This lug links a brake band to the rod that tightens it, with a pull of up to 400 N at each stroke of a press. Take the rod's 12 mm clevis pin as datum: its fork is 12 mm wide and 24 mm deep above the pin, and the middle of the band's thickness must point straight at the pin, the band ending 22 mm below it. From there down to 62 mm, a mild steel plate 50 mm wide lies on the band's outer side, its face 5.5 mm from the band's middle; the lug joins that face, and 60 are needed a year.

With the pin in line with the band, the pull doesn't tip the band's end. The lug therefore has to step sideways, from the pin to the face of the plate.

I laser cut it from 10 mm S235, which fits the 12 mm fork with play, and weld its foot to the plate over the full 40 mm. The head is 32 mm wide round a 12.2 mm hole and reaches 16 mm above the pin, 8 mm short of the fork's floor.

The foot is 10.5 mm wide, and its middle lies 10.75 mm from the line of pull. Bending is 400 N x 10.75 mm = 4.3 N m, which with the direct pull gives about 27 N/mm². The step ends 3 mm above the band, so the lug never touches the spring steel.

CAD program (FreeCAD, mm):

```python
"""Band lug. About the pin of the brake rod's clevis, which lies in line with the band."""

import FreeCAD as App
import Part
from FreeCAD import Vector

LEVER_T = 10
LEVER_PLAY = 0.2
LINK_PIN_D = 12
BAND_T = 1
BAND_LUG_W, BAND_PIN_RISE = 32, 22  # its pin stands above the band's end
SHOE_T = 5
SHOE_L = 40


def prism(corners, z0, z1):
    """A prism on a polygon of (u, v) or (u, v, radius)."""
    points = [Vector(c[0], c[1], z0) for c in corners]
    solid = Part.Face(Part.makePolygon(points + points[:1])).extrude(Vector(0, 0, z1 - z0))
    for u, v, r in (c for c in corners if len(c) == 3):
        middle = Vector(u, v, (z0 + z1) / 2)
        edges = [e for e in solid.Edges if e.CenterOfMass.distanceToPoint(middle) < 1e-4]
        solid = solid.makeFillet(r, edges)
    return solid


def lever(corners, holes):
    body = prism(corners, -LEVER_T / 2, LEVER_T / 2)
    for d, x in holes:
        body = body.cut(Part.makeCylinder(d / 2, 2 * LEVER_T, Vector(x, 0, -LEVER_T)))
    return body


half, foot, seam = BAND_LUG_W / 2, -BAND_PIN_RISE - SHOE_L, BAND_T / 2 + SHOE_T
result = lever(
    [
        (seam, foot),
        (half, foot, 5),
        (half, half, 12),
        (-half, half, 12),
        (-half, -half, 12),
        (seam, 3 - BAND_PIN_RISE, 2),
    ],
    [(LINK_PIN_D + LEVER_PLAY, 0)],
)
Part.show(result)
```
